We need 20,000 motor bodies a year. The body holds the stator, joins the two end shields and sheds about 56 W. Datum: its front face; the rear shield seats at 88.

- Stator: steel, 57.08 outside, from 17 to 72. It must hold 3.9 N m at 100 °C. Its insulated ends, 55.6 across, reach 10 further each way.
- Front shield: spigot 53.97, 5 long. Rear shield: spigot 56.97, 4 long. Each spigot carries an O-ring that seals in the bore.
- M3 screws, 26.3 out and 16.5 along: four at the front, each anticlockwise of its flat's middle as seen from the front, and eight at the rear on both hands. They reach in 7 at most.
- M5 mounting heads, 8.5 across, pass along the corners, 35 from the axis at 45 degrees.
- Lead box on one flat: two M2.5 screws at 66.5, 16.4 off the middle, and a rubber bush 14 x 5 for the power cores at 82. The bush is part of the gasket that seals the box to the flat.

Keep within 62 square. Oil mist, IP65.

The outline is the same from end to end, so I extrude it in 6063-T6, saw it to 88 mm and bore it.

The section is a cross, 60 mm over flats 39 mm wide. Its 45 degree corner floors lie 30 mm from the axis, which leaves 4.95 mm to the mounting screw's axis where the head needs 4.25. The lobes hold the M3 threads, with about 1 mm of metal to the bore.

The stator seat is 57 mm, so the stator has 0.08 mm of interference. Heated by 130 °C the bore grows 23e-6 x 130 x 57 = 0.17 mm, and the stator drops in. At 100 °C about 0.03 mm is left. The seat runs on to the rear end and is the rear shield's register too, so both share one cut. A 0.5 mm shoulder at 17 mm stops the stator. The front register is 54 mm and 6 mm deep.

The threads are blind, so they open no path to the inside.

CAD program (build123d, mm):

```python
"""Housing. Its front face is at z = 0; HOUSING_AT, STACK_AT and BOX_AT count from the motor's mounting face, 10 mm ahead of it."""

from math import radians, tan
from build123d import *

FRAME = 60
LOBE = 39  # width of each flat
CHANNEL = 23  # the 45 degree floor of a corner channel meets the lobe this far from the axis
LOBE_R, CHANNEL_R = 2, 1
HOUSING_AT, HOUSING_L = 10, 88
SCREW_ALONG, SCREW_OUT = 16.5, 26.3
M3 = 3
M3_CORE = 2.5
M25 = 2.5
M25_CORE = 2.05
BODY_TAP, BODY_DRILL = 9, 11
DRILL_POINT = 140
LEAD_IN = 0.5
FRONT_BORE = 54
WINDING_BORE = 56
STATOR_BORE = 57
FRONT_BORE_L = 6
STACK_AT = 27
BOX_AT = 68.5
BOX_SCREW_AT = 8
BOX_SCREW_OFF = 16.4
BOX_TAP, BOX_DRILL = 4.4, 5.1
WINDOW_AT, WINDOW_L, WINDOW_W = 23.5, 5, 14


def turned(point, angle):
    return tuple(Vector(*point).rotate(Axis.Z, angle))[:2]


QUARTERS = (0, 90, 180, 270)
SHIELD_SCREWS = [turned((SCREW_OUT, -SCREW_ALONG), a) for a in QUARTERS]
COVER_SCREWS = [turned((SCREW_OUT, SCREW_ALONG), a) for a in QUARTERS]
BOX_SCREWS = [(-BOX_SCREW_OFF, BOX_SCREW_AT), (BOX_SCREW_OFF, BOX_SCREW_AT)]


def half_section(*points):
    """A closed (radius, z) outline, to be revolved about z."""
    with BuildSketch(Plane.XZ) as section:
        Polygon(*points, align=None)
    return section.sketch


def body_corners():
    """The body's outline as (x, y, corner radius)."""
    quarter = [(FRAME / 2, LOBE / 2, LOBE_R), (CHANNEL, LOBE / 2, CHANNEL_R), (LOBE / 2, CHANNEL, CHANNEL_R), (LOBE / 2, FRAME / 2, LOBE_R)]
    return [(*turned((x, y), a), r) for a in QUARTERS for x, y, r in quarter]


def rounded_outline(corners, z=0):
    """A polygon of (x, y, corner radius)."""
    with BuildSketch(Plane.XY.offset(z)) as face:
        Polygon(*[c[:2] for c in corners], align=None)
        for x, y, r in corners:
            if r:
                fillet(face.vertices().sort_by_distance((x, y, 0))[0], r)
    return face.sketch


def tapped_hole(d, core, tap, drill):
    """A blind tapped hole that runs from z = 0 to -z."""
    point = core / 2 / tan(radians(DRILL_POINT / 2))
    with BuildPart(mode=Mode.PRIVATE) as hole:
        revolve(half_section((0, 0), (d / 2, 0), (d / 2, -tap), (core / 2, -tap), (core / 2, -drill), (0, -drill - point)), Axis.Z)
    return hole.part


def far_flat(station, across=0, out=FRAME / 2):
    """A plane on the flat that carries the lead box, looking away from the motor."""
    return Plane(origin=(-out, across, station), x_dir=(0, -1, 0), z_dir=(-1, 0, 0))


front, room, seat, shoulder = FRONT_BORE / 2, WINDING_BORE / 2, STATOR_BORE / 2, STACK_AT - HOUSING_AT
with BuildPart() as housing:
    extrude(rounded_outline(body_corners()), HOUSING_L)
    # Front register, room for the end turns, stator shoulder and stator seat, which is the rear register too
    revolve(half_section((0, 0), (front + LEAD_IN, 0), (front, LEAD_IN), (front, FRONT_BORE_L), (room, FRONT_BORE_L), (room, shoulder), (seat, shoulder),
                         (seat, HOUSING_L - LEAD_IN), (seat + LEAD_IN, HOUSING_L), (0, HOUSING_L)), Axis.Z, mode=Mode.SUBTRACT)
    body_hole = tapped_hole(M3, M3_CORE, BODY_TAP, BODY_DRILL)
    with Locations(*[Pos(x, y) * Rot(180, 0, 0) for x, y in SHIELD_SCREWS], *[Pos(x, y, HOUSING_L) for x, y in SHIELD_SCREWS + COVER_SCREWS]):
        add(body_hole, mode=Mode.SUBTRACT)
    # Window for the power cores and holes for the lead box
    box = far_flat(BOX_AT - HOUSING_AT)
    with BuildSketch(far_flat(BOX_AT + WINDOW_AT - HOUSING_AT)):
        SlotOverall(WINDOW_W, WINDOW_L)
    extrude(amount=-WINDOW_L, mode=Mode.SUBTRACT)
    with Locations(*[box * Pos(x, y) for x, y in BOX_SCREWS]):
        add(tapped_hole(M25, M25_CORE, BOX_TAP, BOX_DRILL), mode=Mode.SUBTRACT)

result = housing.part
```
